Please design the foot of a robot arm; 500 a year. Heights are from the mounting face, angles from the connector's side.
- Column: eight M8 threads on a 154 mm circle from 22.5°; two 6 mm pins at 90° and 270°, 10 mm proud. Its top is 174 mm across.
- First joint's output: faces down at 49 mm, 70 mm pilot, ten M5 threads on a 59 mm circle from 18°, a 5 mm dowel at 108° standing 4.5 mm out. Wires leave its centre through a 32 mm flange.
- An 88 mm nose turns round that output, down to 51.5 mm. A seal lip runs on your top face, at 68 mm high, 97 to 109 mm across. The link above is 126 mm across.
- Connector: centre 21 mm up, 21 mm square body, two M3 screws 30 mm apart vertically.
- A 142 mm plate, 2 mm thick, closes the underside. It has eight M2.5 screws on a 133 mm circle from 22.5°, and a gasket 0.8 mm thick when squeezed.

Peak loads are 200 N m of tilt and 200 N m of twist. Indoors, IP54; the sealed arm must breathe.

Tilt pulls the worst bolt with only 4 × 200 / (8 × 0.154) = 650 N, so the shape follows access and wiring. I cast it in A356 in sand, because the hollow and flare would waste a solid block, then machine the joint faces.

The outside flares from 127 mm at the top to 172 at the foot. Eight pockets, 14.5 mm wide and open outward, let the M8 heads down onto a 12 mm floor. An 8 mm web carries the output, with six ribs under its outer part. The M5 screws go in from below, through the hollow that also holds the wires.

One pin has a round hole. The other has a 6 × 8 mm slot pointing to it, so that small errors in spacing don't jam the base. A 4 mm drain empties the recess round the turning nose. An M5 vent thread leads into the connector's window. The underside is recessed 3.3 mm for plate and gasket, and an M5 earth thread sits on the skirt.

CAD program (FreeCAD, mm):

```python
"""Base."""

import math

import FreeCAD as App
import Part
from FreeCAD import Vector

SHOULDER_HEIGHT = 230
GAP = 0.5
PITCH = {2.5: 0.45, 3: 0.5, 5: 0.8}
CLEAR = {5: 5.5, 8: 9}


class LARGE:
    seam = 10
    nose = 88
    face = -29
    lip_seal = (70, 78, 5)
    coupling = (59, 10)  # circles of screws and pins: diameter, count
    screw = 5
    web = 8
    coupling_pin = (5, 10)
    tube_flange = 32
    pin_out = coupling_pin[1] / 2 - 0.5  # how far the coupling's dowel stands out of the output flange


class SHOULDER:
    leg = 63
    foot = 152
    seat = 152


class BASE:
    r = 86
    skirt = 21
    bolts = (154, 8)
    pocket = 14.5
    floor = 12
    room = 63
    plate = 71
    plate_t = 2
    plate_screws = (133, 8)
    pad = (87, 40, 43)
    socket_z = 21
    earth = (-45, 11)
    pin = (6, 16)
    pin_slot = 8


class FLAT_GASKET:
    fitted = 0.8


class DRAIN:
    d = 4
    angle = 135
    fall = 3
    long = 25
    spot = (6, 3.8)


class VENT:  # a breather over the connector
    at = (78, -7)
    thread = 5


BASE.seat = GAP + BASE.plate_t + FLAT_GASKET.fitted
BASE.top = SHOULDER_HEIGHT - SHOULDER.foot - LARGE.seam
BASE.web = SHOULDER_HEIGHT - SHOULDER.seat + LARGE.face - LARGE.web


class SIZE_3A:  # bulkhead housing of a size 3A heavy-duty connector
    screws = 30
    window = 22
    corner = 3


class COLUMN_PLATE:  # the top flange of the cell's column
    pin_depth = 6


X, Y, Z = Vector(1, 0, 0), Vector(0, 1, 0), Vector(0, 0, 1)
FLIP = App.Rotation(X, 180)


def polar(r, angle, z=0):
    return Vector(r * math.cos(math.radians(angle)), r * math.sin(math.radians(angle)), z)


def rounded(corners):
    """Closed wire from (point, radius); radius 0 leaves the corner sharp."""
    points = [p for p, radius in corners]
    bends = []
    for (p, radius), a, b in zip(corners, points[-1:] + points[:-1], points[1:] + points[:1]):
        if not radius:
            bends.append((p,))
            continue
        u, v = (a - p).normalize(), (b - p).normalize()
        half = u.getAngle(v) / 2
        run = radius / math.tan(half)
        middle = (u + v).normalize() * (radius / math.sin(half) - radius)
        bends.append((p + u * run, p + middle, p + v * run))
    edges = []
    for bend, following in zip(bends, bends[1:] + bends[:1]):
        if len(bend) == 3:
            edges.append(Part.Arc(*bend).toShape())
        edges.append(Part.makeLine(bend[-1], following[0]))
    return Part.Wire(edges)


def outline(points):
    """Half section from (r, z) or (r, z, radius)."""
    return Part.Face(rounded([(Vector(p[0], 0, p[1]), p[2] if len(p) == 3 else 0) for p in points]))


def rectangle(length, width, radius, z=0):
    x, y = length / 2, width / 2
    return rounded([(Vector(px, py, z), radius) for px, py in ((-x, -y), (x, -y), (x, y), (-x, y))])


def slot(start, end, width, z=0):
    """Slot along x; start and end are the centres of its round ends."""
    h = width / 2
    a, b, c, d = Vector(start, h, z), Vector(start, -h, z), Vector(end, -h, z), Vector(end, h, z)
    return Part.Face(Part.Wire([
        Part.Arc(a, Vector(start - h, 0, z), b).toShape(),
        Part.makeLine(b, c),
        Part.Arc(c, Vector(end + h, 0, z), d).toShape(),
        Part.makeLine(d, a)]))


def turned(face, at=App.Placement()):
    return face.revolve(Vector(0, 0, 0), Z, 360).transformed(at.toMatrix())


def circle_of(circle, z, start=0, down=False):
    """Places on a screw circle (diameter, count); each one's z points out of the metal."""
    places = []
    for angle in evenly(circle[1], start):
        turn = App.Rotation(Z, angle)
        places.append(App.Placement(polar(circle[0] / 2, angle, z), turn * FLIP if down else turn))
    return places


def radial(r, z, angles):
    return [App.Placement(polar(r, a, z), App.Rotation(Z, a) * App.Rotation(Y, 90)) for a in angles]


def plain(at, d, depth, bore=None):
    return dict(at=at, d=d, depth=depth, tap=0, length=depth, bore=bore)


def tapped(at, m, length, through=False, bore=None):
    pitch = PITCH[m]
    return dict(at=at, d=m - pitch, depth=length + (0 if through else 2 * pitch), tap=m, length=length, bore=bore)


def dowel_hole(at, pin, seated):
    """A blind reamed hole, 1 deeper than its pin goes in."""
    return plain(at, pin[0], seated + 1)


def drill(piece, *sets):
    """Cuts sets of holes into the piece."""
    for h in sets:
        r = (h["tap"] or h["d"]) / 2
        wall = [(r, 0.3), (r, -h["length"])]
        if h["depth"] > h["length"]:
            wall += [(h["d"] / 2, -h["length"]), (h["d"] / 2, -h["depth"])]
        if h["bore"]:
            bore_d, bore_depth = h["bore"]
            wall[:1] = [(bore_d / 2, 0.3), (bore_d / 2, -bore_depth), (r, -bore_depth)]
        section = outline([(0, 0.3), *wall, (0, wall[-1][1])])
        piece = piece.cut([turned(section, at) for at in h["at"]])
    return piece


def notches(r, width, angles, z, height):
    """Round-ended slots that run outward from radius r."""
    notch = slot(r, r + 20, width, z).extrude(Vector(0, 0, height))
    return [notch.rotated(Vector(0, 0, 0), Z, a) for a in angles]


def evenly(count, start=0):
    return [start + 360 * k / count for k in range(count)]


def coupling_pin_place(d):
    return circle_of((d.coupling[0], 1), d.face, 180 / d.coupling[1])[0]


def coupling_seat(d):
    """Wall of the recess that takes a drive's nose and pilots on its output flange, in the drive's frame."""
    pilot = d.lip_seal[0] / 2
    return [(d.nose / 2 + 1.5, -d.seam), (d.nose / 2 + 1, -d.seam - 0.5), (d.nose / 2 + 1, d.face + 2), (pilot + 0.5, d.face + 2), (pilot, d.face + 1.5), (pilot, d.face),
            (d.tube_flange / 2 + 1.5, d.face), (d.tube_flange / 2 + 1.5, d.face - d.web)]


def coupling_holes(d, at):
    return plain([at * p for p in circle_of(d.coupling, d.face)], CLEAR[d.screw], d.web)


def coupling_pin_hole(d, at):
    return dowel_hole([at * coupling_pin_place(d)], d.coupling_pin, d.pin_out)


def cut_coupling(piece, d, at, spot):
    """The recess, and the face behind the web on which the screw heads bear."""
    back = d.face - d.web
    recess = turned(outline([(0, -d.seam), *coupling_seat(d), (spot, back), (spot, back - 3), (0, back - 3)]), at)
    return drill(piece.cut(recess), coupling_holes(d, at), coupling_pin_hole(d, at))


J1_IN_BASE = App.Placement(Vector(0, 0, SHOULDER_HEIGHT - SHOULDER.seat), App.Rotation(Z, 90))
SOCKET_PLACE = App.Placement(Vector(BASE.pad[0], 0, BASE.socket_z), App.Rotation(Y, Z, X, "XYZ"))
PIN_HOLE, PIN_SLOT = circle_of((BASE.bolts[0], 2), 0, 90, True)  # one pin locates the base; the other clocks it, in a slot that points to the first


def base_holes():
    b = BASE
    return [plain(circle_of(b.bolts, b.floor, 22.5), CLEAR[8], b.floor),
            dowel_hole([PIN_HOLE], b.pin, b.pin[1] - COLUMN_PLATE.pin_depth),
            tapped(circle_of(b.plate_screws, b.seat, 22.5, True), 2.5, 6.5),
            tapped([SOCKET_PLACE * at for at in circle_of((SIZE_3A.screws, 2), 0, 90)], 3, 8),
            tapped(radial(b.r, b.earth[1], b.earth[:1]), 5, 12, bore=(13, 3))]


def drain_hole():
    """Empties the recess round J1's nose at its floor, on the side away from the connector; the drill starts on a spot face."""
    inner_end = App.Placement(polar(LARGE.nose / 2, DRAIN.angle, BASE.web + LARGE.web + 2 + DRAIN.d / 2 + 0.1), App.Rotation(Z, DRAIN.angle))
    fall = App.Placement(Vector(0, 0, 0), App.Rotation(Y, 90 + DRAIN.fall))
    outward = App.Placement(Vector(0, 0, DRAIN.long), App.Rotation())
    return plain([inner_end * fall * outward], DRAIN.d, DRAIN.long, bore=DRAIN.spot)


def vent_hole():
    """Leads past the connector's upper screw into its window, so that the sealed arm breathes as it warms and cools."""
    at = App.Placement(Vector(*VENT.at, BASE.pad[2]), App.Rotation())
    return tapped([at], VENT.thread, BASE.pad[2] - BASE.socket_z - SIZE_3A.window / 2, True)


def base_skin():
    b = BASE
    skin = turned(outline([(0, 0), (b.r, 0), (b.r - 0.5, b.skirt, 3), (67, 50, 50), (SHOULDER.leg + 0.5, b.top), (0, b.top)]))
    inner = b.pad[0] - 39
    foot = b.pad[1] / 2 + 1
    head = foot - b.pad[2] * math.tan(math.radians(1.5))
    section = Part.makePolygon([Vector(inner, -foot, 0), Vector(inner, foot, 0), Vector(inner, head, b.pad[2]), Vector(inner, -head, b.pad[2]), Vector(inner, -foot, 0)])
    pad = Part.Face(section).extrude(Vector(b.pad[0] - inner, 0, 0))
    return skin.fuse(pad).removeSplitter()


def base_room():
    """The hollow under the web, with six ribs."""
    room = turned(outline([(0, -3), (BASE.room, -3), (BASE.room - 3, BASE.web - 1.5, 6), (0, BASE.web - 1.5)]))
    draft = 22 * math.tan(math.radians(2))
    rib = Part.makeLoft([rectangle(28 - 2 * draft, 7 - 2 * draft, 3 - draft, BASE.web - 22), rectangle(28, 7, 3, BASE.web)], True, True)
    rib.translate(Vector(54, 0, 0))
    return room.cut([rib.rotated(Vector(0, 0, 0), Z, a) for a in evenly(6, 30)])


b = BASE
base = base_skin().cut(base_room())
base = base.cut(Part.makeCylinder(b.plate + 0.3, b.seat))
base = base.cut(notches(b.bolts[0] / 2, b.pocket, evenly(b.bolts[1], 22.5), b.floor, b.top))

window = Part.Face(rectangle(SIZE_3A.window, SIZE_3A.window, SIZE_3A.corner)).extrude(Vector(0, 0, b.room - b.pad[0] - 5))
base = base.cut(window.transformed(SOCKET_PLACE.toMatrix()))

reach = (b.pin_slot - b.pin[0]) / 2
pin_slot = slot(-reach, reach, b.pin[0]).extrude(Vector(0, 0, -base_holes()[1]["depth"]))
base = base.cut(pin_slot.transformed(PIN_SLOT.toMatrix()))

base = cut_coupling(base, LARGE, J1_IN_BASE, 36)
base = drill(base, *base_holes(), drain_hole(), vent_hole())

result = base.removeSplitter()
Part.show(result)
```
